A tilted laser scanner sits high in the nose of a cleaning robot. It needs a roof that also carries it.

Datum is a pair of M4 nuts, 45 mm either side of centre, in a level steel lip that ends 22 mm ahead of them. The scanner's flat top is level with the lip's upper face. It is 80 mm wide and starts 31 mm ahead of the datum. Its two M4 threads are 57 mm ahead, 22 mm either side of centre. From 93 mm ahead its top slopes down, reaching 46 mm below the lip at 149 mm ahead. The window begins about 67 mm below the lip and looks forward and down by 25°.

The scanner weighs 0.38 kg. A lid closes 8 mm above the lip, and the front panel leaves 70 mm each side of centre. 1,000 a year, indoors, knocks likely.

Since lip and scanner top are level, one flat sheet can bolt to both. I cut it from 2 mm S235, break all its edges, bend it and powder coat it.

The scanner hangs under the sheet on two screws; two more hold the sheet to the lip. The weight acts about 65 mm ahead of the lip: 3.7 × 65/84 = 3 MPa in a strip 126 mm wide, so even hard knocks leave plenty. With 2.2 mm button heads the stack is 4.2 mm high, which leaves 3.8 mm under the lid.

The front bends down 39°, parallel to the scanner's slope and about 1.5 mm off it. It ends above the window, so the beam stays free. From the bend it tapers to 92 mm at the tip, where the rounded corners leave 84 mm straight, still more than the scanner's 80 mm. Two cheeks, 28 mm deep and 134 mm apart outside, cover the rear 58 mm of the scanner's flanks; the front 60 mm stay open.

The tip's two corners stand free at the robot's front, where square ones in 2 mm steel could cut a hand or a face. So they are rounded to a 5 mm radius, and the edges are broken while the sheet is still flat.

CAD program (FreeCAD, mm):

```python
"""Visor. x = 0 is the centre, -y is ahead and z is up; the two nuts in the lip lie at y = -515, the lip's upper face at z = 974."""

import math
import FreeCAD as App
import Part
from FreeCAD import Vector

SIDES = (1, -1)  # left, right
X = Vector(1, 0, 0)


def outline(points, radii):
    """A face with straight sides and a radius at each corner, 0 for a sharp one."""
    corners, edges = [], []
    for k, (p, r) in enumerate(zip(points, radii)):
        if r <= 0:
            corners.append((p, p))
            continue
        a = (points[k - 1] - p).normalize()
        b = (points[(k + 1) % len(points)] - p).normalize()
        half = a.getAngle(b) / 2
        middle = p + (a + b).normalize() * (r / math.sin(half) - r)
        corners.append((p + a * (r / math.tan(half)), middle, p + b * (r / math.tan(half))))
    for k, corner in enumerate(corners):
        if len(corner) == 3:
            edges.append(Part.Arc(*corner).toShape())
        ahead = corners[(k + 1) % len(corners)][0]
        edges.append(Part.LineSegment(corner[-1], ahead).toShape())
    return Part.Face(Part.Wire(edges))


def bent(points, t, way):
    """A bent sheet, extruded that way: one face runs through the points, the metal lies to their left; all bends turn left and get the radius t inside."""
    normal = Vector(way).normalize()
    lefts = [normal.cross(b - a).normalize() for a, b in zip(points, points[1:])]
    inside = [p + (m + n) * (t / (1 + m.dot(n))) for p, m, n in zip(points, [lefts[0], *lefts], [*lefts, lefts[-1]])]
    bends = len(points) - 2
    radii = [0, *[2 * t] * bends, 0, 0, *[t] * bends, 0]
    return outline([*points, *inside[::-1]], radii).extrude(way)


VISOR, VISOR_X = [(-500, 976), (-611, 976), (-676, 923)], (46, 67)
VISOR_SCREWS, TOP_SCANNER_SCREWS = ([(s * x, y) for s in SIDES] for x, y in ((45, -515), (22, -572)))

(narrow, wide), top, slope = VISOR_X, VISOR[0][1], math.dist(*VISOR[1:]) - 6

sheet = bent([Vector(-wide + 4, y, z) for y, z in VISOR], 2, Vector(2 * (wide - 4), 0, 0))
flanges = bent(
    [Vector(x, -546, z) for x, z in ((wide, top - 28), (wide, top), (-wide, top), (-wide, top - 28))],
    2,
    Vector(0, -58, 0),
)
visor = sheet.fuse(flanges).removeSplitter()

# The sloping part narrows towards the tip
peak = Vector(0, *VISOR[2])
up = (Vector(0, *VISOR[1]) - peak).normalize()
normal = X.cross(up)
for s in SIDES:
    corners = [(narrow, -0.1), (wide - 4, slope), (90, slope), (90, -0.1), (narrow, -0.1)]
    side = Part.makePolygon([peak + X * (s * u) + up * v - normal * 4 for u, v in corners])
    visor = visor.cut(Part.Face(side).extrude(normal * 8))

# The tip's corners stand free at the robot's front; all edges are broken before bending
tip = [e for e in visor.Edges if abs(e.Length - 2) < 0.01 and e.CenterOfMass.y < -670]
visor = visor.makeFillet(5, tip)

for x, y in VISOR_SCREWS + TOP_SCANNER_SCREWS:
    visor = visor.cut(Part.makeCylinder(4.5 / 2, 5, Vector(x, y, top - 3)))

result = visor
Part.show(result)
```
